Please design the moving half of a cabinet door's upper hinge. It hangs the door on its pin and ends the swing at 120°. The cabinet stands outdoors and is never repainted.

Measure from the vertical hinge axis, with the door shut and height 0 at the part's underside:

- Door: the inner face of its 2 mm stainless skin is 8 mm in front. Its side flange, notched here, has its outer face 10 mm outboard. A 15 mm square frame tube starts at height 24, centred within 1 mm of the axis.
- Pin: a shoulder screw, 8 × 30 mm, with 11 mm of M6 thread. Its shoulder must stand out 19 mm below.
- A 15 mm bush flange presses on the underside with 1.6 kN.
- Fixed stop: a flat face 10 mm from the axis, rearward and 30° inboard, 15 mm wide, up to height 19.

A 30 N push, 690 mm out on the open door, may land wholly on this stop. Yearly number: 200.

At 120° the outboard flank has turned to face the fixed stop, so it is a flat 10 mm from the axis, as the stop is. The push makes 30 × 0.69 = 21 N·m. At a mean lever of 5 mm that is 4.2 kN, hence a solid block, milled from 304 and welded to the stainless door.

The rear corners must pass the stop. The outboard one has an 8 mm radius, which keeps it within 10 mm of the axis; left square, it would reach 12.8 mm and jam the door partway. The inboard one has 4 mm, because a square corner would already foul the stop by 0.9 mm with the door shut.

The pin's bore is 8 mm wide and 11 mm deep, so 19 mm of the shoulder stands out. M6 runs through the 13 mm above and takes the whole thread. The brake loads that thread with 1,600 / 20 = 80 MPa.

The block is 24 mm tall and meets the frame tube, which leads the stop's moment into the door. One set-up cuts outline, seat and thread, so flank and pin agree.

CAD program (build123d, mm):

```python
"""Upper hinge knuckle. Welded into the door's notch, flush with the flange; the outboard flank meets the fixed stop when the door is fully open."""

from build123d import *

DOOR_D = 20
DOOR_T = 2
DOOR_GAP = 5
HINGE_IN = 10
HINGE_Y = 15
EYE_H = 12
BUSH_T = 1
HINGE_PIN = 8
SHOULDER_L = 30
END_PLAY = 6
KNUCKLE_R = DOOR_GAP + DOOR_D - DOOR_T - HINGE_Y
KNUCKLE_H, KNUCKLE_BORE = 24, SHOULDER_L - EYE_H - BUSH_T - END_PLAY
BORE_LEAD = 0.8  # chamfer at the mouth of the pin's bore

with BuildPart() as knuckle:
    with BuildSketch() as outline:
        with Locations((-HINGE_IN, 0)):
            Rectangle(HINGE_IN + KNUCKLE_R, 2 * KNUCKLE_R, align=(Align.MIN, Align.CENTER))
        fillet(outline.vertices().group_by(Axis.Y)[-1].sort_by(Axis.X)[0], KNUCKLE_R)
        fillet(outline.vertices().group_by(Axis.Y)[-1].sort_by(Axis.X)[-1], KNUCKLE_R / 2)
    extrude(amount=KNUCKLE_H)
    with Locations(Rot(180, 0, 0)):
        CounterSinkHole(HINGE_PIN / 2, HINGE_PIN / 2 + BORE_LEAD, KNUCKLE_BORE, 90)
    Hole(6 / 2)  # M6

result = knuckle.part
```
